Four identical bars a year tie together the two side panels of an underwater vehicle and carry equipment between them. Measured from the bar's middle, x to the right as seen from the vehicle's front, the panels' inner faces are at x = ±145 mm; each panel is 6 mm thick and has a 4.5 mm hole on the bar's axis and two 2.1 mm holes, 3.2 mm forward and down and 3.2 mm aft and up from it. Vertical M4 screws hold air tank mounts at x = -12 and 123 on two of the bars, and a sensor at x = 85 and 115 on another; over the lower bars a hull seat begins 8 mm above the axis. Someone lifting by the tank can put 100 N on one bar at x = -12, and the bars work in chlorinated water.

The bar is a 290 mm strut with a few holes, so it is sawn from 10 mm square 6061 bar and drilled, then anodised against the pool water. One hole pattern serves all four positions, which avoids mixing up parts.

The worst load sits almost at mid-span: 100 x 133 x 157 / 290 = 7,200 N mm. At the 4.5 mm hole 5.5 mm of width is left, so the stress is 7,200 / (5.5 x 10² / 6) = 79 MPa, well under the alloy's yield of about 275 MPa. The bar's top is 5 mm above its axis, 3 mm below the hull seat.

Each end has an M4 thread 12 mm deep. A single screw would let the bar turn and tilt its vertical holes, so the right end also has two reamed 2 mm dowel holes, 6 mm deep, on a diagonal. They leave only 0.8 mm to the bar's faces, so the drilling jig has to be accurate.

The part in OpenSCAD (millimetres):

```openscad
// Cross bar, drawn about its middle: x to the right as seen from the vehicle's front, y aft, z up.

$fn = 96;
eps = 0.01;

// M4
THREAD = 4;
PITCH = 0.7;
CORE = 3.3;
CLEAR = 4.5;

THREAD_DEPTH = 12;
DOWEL_OUT = 4;
INNER = 145;
BAR = 10;

// they locate and clock a bar on the right panel
BAR_DOWEL_D = 2;
BAR_DOWEL_LENGTH = 10;
BAR_DOWELS = [[-3.2, -3.2], [3.2, 3.2]];

BAR_HOLES = [
    -12,      // dome
    85, 115,  // log
    123       // band
];
SIDES = [-1, 1];

// A hole down from z = 0.
module bore(d, depth) {
    translate([0, 0, -depth])
        cylinder(d = d, h = depth + eps);
}

// A blind thread, drilled two and a half pitches deeper.
module tapped(depth) {
    bore(CORE, depth + ceil(5 * PITCH) / 2);
    bore(THREAD, depth);
}

module cross_bar_holes() {
    for (side = SIDES)
        translate([side * INNER, 0, 0])
            rotate([0, side * 90, 0])
                tapped(THREAD_DEPTH);

    for (x = BAR_HOLES)
        translate([x, 0, BAR / 2])
            bore(CLEAR, BAR + eps);
}

module bar_dowel_holes() {
    for (p = BAR_DOWELS)
        translate([INNER, p[0], p[1]])
            rotate([0, 90, 0])
                bore(BAR_DOWEL_D, BAR_DOWEL_LENGTH - DOWEL_OUT);
}

difference() {
    cube([2 * INNER, BAR, BAR], center = true);
    cross_bar_holes();
    bar_dowel_holes();
}
```
